- Holds a soft lithium pouch pack in a thrown robot, and keeps a dented hull off it.
- Datum: the flat chassis face under the pack, at the pack's middle. x runs along the pack, z away from the face, mm.
- Pack: 53 × 20 × 13 high. Fitted foam is 0.7 below and above, 0.35 on each long side.
- Chassis walls stand at x ±27.2 and take the pack's ends.
- Tapped M2 holes at x ±9.5, y ±14.6.
- Three 0.7 mm leads leave one long side between x −23.7 and −21.3, 3.2 above the face.
- Hull tube: bore radius 18.05, its axis along x at z 0.3. It slides on endwise.
- Worst case: a 46 J fall with the tube landing on an edge.
- One per robot, 1,000 a year.

A pouch cell must not carry a blow, so the holder is an arch that takes it round the cell and into the chassis. Its crown follows the tube at 17.85 mm radius. That leaves 0.2 mm for the tube to slide over, and a dent soon meets solid metal.

Inside, the arch is 20.7 mm wide and 14.4 mm high, which sets the foam's squeeze. The crown is 3.75 mm thick in the middle. It thins to about 0.95 mm at the shoulders, where the round tube comes closest to the square pack; 1.5 mm inner corners keep that much metal there. The side walls are 1.5 mm.

At 53.6 mm long, the arch covers the pack and almost fills the space between the walls. Feet 1.5 mm thick take the four screws. Both side walls are notched 7 × 4.5 mm at one end, which clears the leads.

It is milled from 7075-T6, for strength in those thin shoulders.

The part in CadQuery (millimetres):

```python
"""Battery holder. An arch on z = 0. Its crown lies 0.2 under the shell from bulkhead to bulkhead, and takes a blow on the tube past the pouch into the chassis."""

import cadquery as cq

SHELL_OD = 38.1
SHELL_R = SHELL_OD / 2
CLOSE = {2: 2.2, 2.5: 2.7, 3: 3.2, 6: 6.3}
WEB_FRONT = 0.3
CORNER_R = 2.1
BATTERY_SIZE = (53, 13, 20)
PAD_FITTED = 0.7
LINER_FITTED = 0.35
HOLDER_Z = BATTERY_SIZE[2] / 2 + LINER_FITTED
HOLDER_L, HOLDER_R, HOLDER_WALL, HOLDER_CORNER, HOLDER_NOTCH = 53.6, 17.85, 1.5, 1.5, (7, 4.5)  # the notch lets the pack's leads out
HOLDER_FOOT_L, HOLDER_FOOT_T, HOLDER_FOOT_Z = 30, 1.5, 17.2
HOLDER_SCREW_DX, HOLDER_SCREW_Z = 9.5, 14.6
HOLDER_HEIGHT = BATTERY_SIZE[1] + 2 * PAD_FITTED  # inside, over the web
HOLDER_SIDE_Z = HOLDER_Z + HOLDER_WALL


def holder_plan():
    foot = (
        cq.Workplane("XY")
        .box(HOLDER_FOOT_L, 2 * HOLDER_FOOT_Z, HOLDER_FOOT_T, centered=(True, True, False))
        .edges("|Z")
        .fillet(CORNER_R)
    )
    return (
        cq.Workplane("XY")
        .box(HOLDER_L, 2 * HOLDER_SIDE_Z, HOLDER_FOOT_T, centered=(True, True, False))
        .union(foot)
        .edges("|Z")
        .filter(
            lambda e: abs(abs(e.Center().x) - HOLDER_FOOT_L / 2) < 0.01
            and abs(abs(e.Center().y) - HOLDER_SIDE_Z) < 0.01
        )
        .fillet(CORNER_R)
    )


plan = holder_plan()
crown = cq.Workplane("YZ", origin=(0, 0, WEB_FRONT)).circle(HOLDER_R).extrude(HOLDER_L / 2, both=True)
pocket = cq.Workplane("XY").box(HOLDER_L, 2 * HOLDER_Z, 2 * HOLDER_HEIGHT).edges("|X").fillet(HOLDER_CORNER)
notch = cq.Workplane("XY", origin=(-HOLDER_L / 2, 0, 0)).box(
    2 * HOLDER_NOTCH[0], SHELL_OD, HOLDER_NOTCH[1], centered=(True, True, False)
)
screws = (
    cq.Workplane("XY")
    .rarray(2 * HOLDER_SCREW_DX, 2 * HOLDER_SCREW_Z, 2, 2)
    .circle(CLOSE[2] / 2)
    .extrude(HOLDER_FOOT_T)
)

holder = (
    cq.Workplane("XY")
    .box(HOLDER_L, 2 * HOLDER_SIDE_Z, SHELL_R, centered=(True, True, False))
    .union(plan)
    .intersect(crown)
    .cut(pocket)
    .cut(notch)
    .cut(screws)
)

result = holder
```
